A gas barbecue's cart has four tube legs. This part ties them together near the ground and holds jars and tools.

- The legs' inner side faces are 630 mm apart. Their front and rear faces are 350 mm apart overall.
- Each leg has one M5 rivet nut, set flush in its inner side face, 111 mm above the floor and 10 mm in from the leg's front or rear face.
- A front panel begins 121 mm above the floor, so nothing may stand higher there.
- Load: 100 N spread over the surface. It also helps to keep the four legs square when the cart is rolled.
- Outdoors, in rain.
- 20,000 a year, screwed in by the buyer.

The part has to reach four nuts that face each other across 630 mm, so I make a flat pan with a 20 mm flange at each end, flat against the legs. Each flange has two 6 mm holes, 10 mm below the top and 330 mm apart, which leaves play for M5 screws.

The flanges point down. The top stays flat, at 121 mm, and holds no water.

Along the front and rear I turn down 20 mm lips, because they carry the load between the legs. Counting only them, 100 N spread over 630 mm gives 7875 Nmm on 2 x 67 mm³, or 59 MPa. DC01 sheet of 1 mm takes that.

It is pierced and blanked from coil, flanged and powder coated. Flanges and lips stop 2 mm short of the corners, so the bends don't run into each other.

CAD program (CadQuery, mm):

```python
"""Bottom shelf, drawn upside down: its top lies on z = 0, which is 121 mm above the floor, and its flanges and lips point to +z."""

import cadquery as cq

BOTH = (-1, 1)
THICK = 1.0
BEND_R = 1
FLANGE = 20
M5_HOLE = 6
SPAN, DEPTH = 315, 175  # from the middle to the legs' inner side faces, and to their front and rear faces
LEG_D = 20
LEG_Y = DEPTH - LEG_D / 2


def strip(plane, half, reach, t):
    """Sheet bent up at both ends, half wide to each side, and reaching so far both ways along the plane's normal."""
    back = BEND_R + t
    return (
        cq.Workplane(plane)
        .moveTo(-half, FLANGE)
        .lineTo(-half, back)
        .tangentArcPoint((back, -back))
        .lineTo(half - back, 0)
        .tangentArcPoint((back, back))
        .lineTo(half, FLANGE)
        .lineTo(half - t, FLANGE)
        .lineTo(half - t, back)
        .tangentArcPoint((-BEND_R, -BEND_R))
        .lineTo(back - half, t)
        .tangentArcPoint((-BEND_R, BEND_R))
        .lineTo(t - half, FLANGE)
        .close()
        .extrude(reach, both=True)
    )


length = 2 * SPAN
width = 2 * DEPTH
t = THICK
holes = [(s * LEG_Y, FLANGE / 2) for s in BOTH]

x, y, back = length / 2, width / 2, BEND_R + t
panel = strip("XZ", x, y - back, t).union(strip("YZ", y, x - back, t))
drills = cq.Workplane("YZ").pushPoints(holes).circle(M5_HOLE / 2).extrude(length, both=True)

result = panel.cut(drills)
```
